In the direct-drive motor of a wafer turntable, this part carries 22 arc magnets and a glass angle scale, and passes up to 4 N m to the shaft at up to 120 rpm. Its datum is the top face of the shaft's collar, 74 mm across with six M3 threads on a 66 mm circle, above which the shaft is 55.97 mm in diameter: the magnets, 62 mm inner radius, 3 mm thick and 14° wide, reach from −32 to −2 mm and pass 0.8 mm from the stator, and the scale, a ring 128 mm outside and 104 mm inside, has its upper face at −34 mm and its track on a 116 mm circle. A fixed boss 100 mm across rises inside to −24 mm and a fixed lid lies at +9 mm; the air is clean, at 20 to 24 °C, and yearly demand is 150.

The magnets need steel behind them to close their flux, and the bearing's boss needs room inside. Both lead to a cup of mild steel S235, open at the bottom.

The outside is 124 mm, to fit the magnets. Half the flux of each 15 mm wide magnet runs through the wall to its neighbour. With 1 T at the magnet, a 6 mm wall sees 1 x 7.6 / 6 = 1.3 T, which mild steel carries without saturating. The 112 mm bore clears the boss by 6 mm. The wall's lower rim backs the scale's track.

The web on top is 5 mm thick. With 3 mm screw heads on it, 1 mm remains below the lid. Six M3 screws at 33 mm radius share 4 / 0.033 = 121 N.

It is turned. Magnet seat, neck bore, scale face and collar face come from one chucking, so air gap and scale run true together. Nickel plating stops rust.

CAD program (OpenSCAD, mm):

```openscad
// Rotor. Heights count from its lower rim; the shaft's collar meets the web at 34.

$fn = 192;

rotor_d = 124;
rotor_bore = 112;
rotor_h = 39;
rotor_web = 5;
neck_d = 56;
collar_holes_d = 66;
clear_3 = 3.4;
eps = 0.01;

module bolt_circle(d, n, start = 0) {
    for (i = [0 : n - 1])
        rotate([0, 0, start + 360 * i / n])
            translate([d / 2, 0, 0])
                children();
}

difference() {
    cylinder(d = rotor_d, h = rotor_h);

    translate([0, 0, -eps])
        cylinder(d = rotor_bore, h = rotor_h - rotor_web + eps);

    translate([0, 0, -eps])
        cylinder(d = neck_d, h = rotor_h + 2 * eps);

    bolt_circle(collar_holes_d, 6, 30)
        translate([0, 0, rotor_h - rotor_web - eps])
            cylinder(d = clear_3, h = rotor_web + 2 * eps, $fn = 96);
}
```
